On a toy tank, loose wheels turn on plain steel rods of 2 mm, and this part keeps each wheel from sliding off the end. The rod has a 0.3 mm chamfer and stands at least 6.8 mm out of the wheel's hub, whose flat outer face has a 2.2 mm bore opening to 2.8 at the mouth. About 0.2 mm of end play must remain. When the tank turns on the spot, a wheel pushes outward with about 0.6 N while it rotates at up to 180 rpm. Pupils fit the part by hand without tools and may take it off again. A kit holds six, so 120,000 are needed a year.

Fitting by hand on a plain rod, with no groove or thread, calls for something that grips by its own stretch. Soft TPE does that, and at 120,000 a year a small injection mould pays.

The bore is 1.7 on a 2 mm rod, so the material stretches by about 18% and holds by friction. The pull-off force is still to be tested against the 0.6 N push. Lead-ins of 0.3 at both mouths meet the rod's chamfer and start it straight.

The outside is 4.5 mm across, well over the 2.8 mouth of the hub's bore, so the collar can't be drawn in. A length of 3.5 fits on the free rod and gives fingers something to hold. One degree of draft lets it leave the mould, and it works either way round.

CAD program (CadQuery, mm):

```python
"""Retainer."""

import math
import cadquery as cq

LEAD_IN = 0.3
RETAINER_D, RETAINER_L, RETAINER_BORE = 4.5, 3.5, 1.7
DRAFT = 1
SLOPE = math.tan(math.radians(DRAFT))


def turned(points):
    """A solid of revolution about z from (r, z) corners."""
    return cq.Workplane("XZ").polyline(points).close().revolve(360, (0, 0), (0, 1))


def boss(r, root, tip):
    """A drafted round boss, r at its tip."""
    return turned([(0, root), (r + abs(tip - root) * SLOPE, root), (r, tip), (0, tip)])


def bore(d, z0, z1, lead=LEAD_IN):
    """A through bore with a lead-in at both mouths."""
    r = d / 2
    return turned([(0, z0), (r + lead, z0), (r, z0 + lead), (r, z1 - lead), (r + lead, z1), (0, z1)])


result = boss(RETAINER_D / 2, 0, RETAINER_L).cut(bore(RETAINER_BORE, 0, RETAINER_L))
```
